The face of a reception robot is a touch glass with a display and a camera behind it. One carrier should hold all three, so that the face goes in and out as a unit. Positions are from the glass's middle, seen from the front.

- The head's opening is 180.8 × 261.8 mm with 32.4 mm corners.
- Glass: 179.4 × 260.4 × 2 mm, in front.
- Display: 144 × 226 × 6 mm with a picture of 136 × 214 mm, behind, its middle 13 mm down.
- Camera: lens 48 mm to the right and 115 mm up.
- Rails behind both long sides. Four M4 screws come from behind, 80 mm to each side, at 15 mm up and 86 mm down. No fixing may show.
- A visitor may push with 200 N, 113 mm below the middle.
- Black wherever it shows through the glass.
- Ten a year.

Glass and display are both flat, so the carrier is a flat plate between them and both are taped on. A 3 mm aluminium sheet, laser cut and painted black, is stiff and light, and holds pressed-in threaded standoffs. These sit in four 7.1 mm holes and take the screws from behind. Their ends lie in the plate's front face and would show through the clear glass, so the standoffs are blackened and the glass's tape, which must be black, covers them.

The outline is 180 × 261 mm, which leaves 0.4 mm of play in the head's opening. The window matches the picture, 136 × 214 mm, and the display's rim laps 4 mm behind the side borders. The camera looks through a 4.5 mm hole. Two 3 mm holes lie beside it in the upper border.

The weak place is the lower border, 10.5 mm wide. Alone it would see 200 × 136/8 = 3.4 N m on 15.8 mm³, 216 MPa, which is above the alloy's yield of about 190. The taped glass and display have to share this push, and that must be tested.

The part in OpenSCAD (millimetres):

```openscad
// Face bezel. Carries glass, display and camera as one module, which the head's four screws draw onto the rails.
//
// The origin lies 147 mm above the glass's middle, on the plate's back. Seen from the front, x points right, y up and z at the viewer.

$fn = 192;

glass_size = [180, 261];
glass_y = -147;
glass_corner = 32;
bezel_t = 3;
face_screen = [136, 214];
face_screen_y = -160;
face_camera = [48, -32];
face_eyes = [[0, -32], [66, -36]];
face_eye_d = 3;
rail_x = 80;
rail_screw_ys = [-132, -233];
head_screws = [for (x = [rail_x, -rail_x], y = rail_screw_ys) [x, y]];
standoff_d = 7.1;

module holes(d, points) {
    for (p = points)
        translate(p)
            circle(d = d);
}

module glass_outline() {
    translate([0, glass_y])
        offset(r = glass_corner)
            square([for (v = glass_size) v - 2 * glass_corner], center = true);
}

linear_extrude(bezel_t)
    difference() {
        glass_outline();
        translate([0, face_screen_y])
            square(face_screen, center = true);
        holes(4.5, [face_camera]);
        holes(face_eye_d, face_eyes);
        holes(standoff_d, head_screws);
    }
```
